- Job: widens the stance of a robot's welded pedestal by carrying load from a corner leg out along the floor plate.
- Datum: the leg's outer face and the floor plate's top. The leg is 120 mm wide, with corners rounded to 16 mm, and centred on this part.
- The floor plate runs 334 mm beyond the leg. This part lies on it and is joined to both.
- Two 12 mm gussets stand on top, centred 28 mm to each side of the middle. They reach 250 mm out from the leg.
- A 5 mm cap closes the outer end and needs room for its weld.
- Worst load: 18 kN upward at the outer end, when the arm brakes hard.
- Indoors, dusty; painted with the pedestal.
- 1,200 a year.

The upward push bends the part most at the leg: 18,000 N x 320 mm = 5.8 kN m. A square tube of 100 x 100 x 6 has a section modulus of about 62,000 mm³, which gives 93 MPa even without help from the gussets. S235 is enough and welds easily.

The width of 100 is less than the leg's 120, which leaves room for a weld on each side. The leg's flat face is only 88 wide, though, so this part's sides meet the leg's rounded corners with a gap of 1.2 mm, which the side welds must fill. The flat top between the rounded corners is 76 wide, so both gussets, 68 over their outer faces, stand on flat metal.

At 320 long plus the 5 mm cap, the part ends 9 mm short of the plate's edge, which leaves room for the weld. Both ends are plain square saw cuts, so a stop on the saw sets the only length. One 6 mm hole is drilled through one wall, 60 mm from the outer end. It lets hot air out while the closed tube is welded. It is in a side, halfway up, because the floor plate would cover a hole in the underside.

CAD program (CadQuery, mm):

```python
"""Outrigger. It runs along z from the leg's face at z = 0, with its middle on the axis; the floor plate's top is at x = 50."""

import cadquery as cq

BEAM, BEAM_WALL, OUTRIGGER_L = 100, 6, 320


def tube(w, h, wall, length):
    bore = (
        cq.Workplane("XY")
        .rect(w - 2 * wall, h - 2 * wall)
        .extrude(length)
        .edges("|Z")
        .fillet(wall)
    )
    return (
        cq.Workplane("XY")
        .rect(w, h)
        .extrude(length)
        .edges("|Z")
        .fillet(2 * wall)
        .cut(bore)
        .cut(tube_vent(h, wall))
    )


def tube_vent(h, wall):
    """In a side, where the floor plate leaves it open."""
    return cq.Workplane("XZ", origin=(0, h / 2, 260)).circle(6 / 2).extrude(wall + 1)


OUTRIGGER_TUBE = (BEAM, BEAM, BEAM_WALL, OUTRIGGER_L)

result = tube(*OUTRIGGER_TUBE)
```
